- Takes the thrust of a hand-turned lead screw in one direction, between a turning steel shim and a fixed plastic wall.
- It sits on the screw's 3 mm journal, in a recess 8.5 mm across and 2.5 deep. The recess ends at the wall, which has a 5.8 mm hole for the journal.
- Shim: 6 mm outside, 3 bore, 0.5 thick. From the wall to the shim's near face there are 2 mm, plus the end play.
- The screw's total end play is only 0.06 mm, and this part's thickness is in that chain.
- 31 N in use, up to 100 N at a stop; turned by the fingers, without grease.
- Assembled blind, so a wrong way round should not exist.
- 5,000 a year.

The thickness feeds straight into 0.06 mm of end play, which is closer than a mould holds. So the washer is turned from acetal rod, which also runs dry on the steel shim.

The disc is 8 mm across and 1.7 thick, loose in its recess by 0.25 mm all round. It rests on the wall between 5.8 and 8 mm, about 24 mm², so 100 N presses with 4 MPa.

On the shim's side, contact is limited to a hub 4.3 mm across and 0.3 high. That holds the rubbing radius near 1.9 mm and the friction to about 12 N mm at 31 N. The hub's 6.5 mm² sees 15 MPa at a stop.

The same hub is on the other face, where it stands free in the wall's hole. Either way round is therefore right. The 3.2 mm bore is loose on the journal.

CAD program (CadQuery, mm):

```python
"""Thrust washer. Lies loose on the hand screw's far journal; it has a hub on each face, so that it goes in either way round."""

import cadquery as cq

HUB_D, HUB_L = 4.3, 0.3  # the hub on each face, small for a light turn
THRUST_D, THRUST_BORE, THRUST_L = 8, 3.2, 1.7

result = (
    cq.Workplane("XY")
    .circle(THRUST_D / 2)
    .extrude(THRUST_L)
    .union(
        cq.Workplane("XY", origin=(0, 0, -HUB_L))
        .circle(HUB_D / 2)
        .extrude(THRUST_L + 2 * HUB_L)
    )
    .faces(">Z")
    .workplane(origin=(0, 0, 0))
    .hole(THRUST_BORE)
)
```
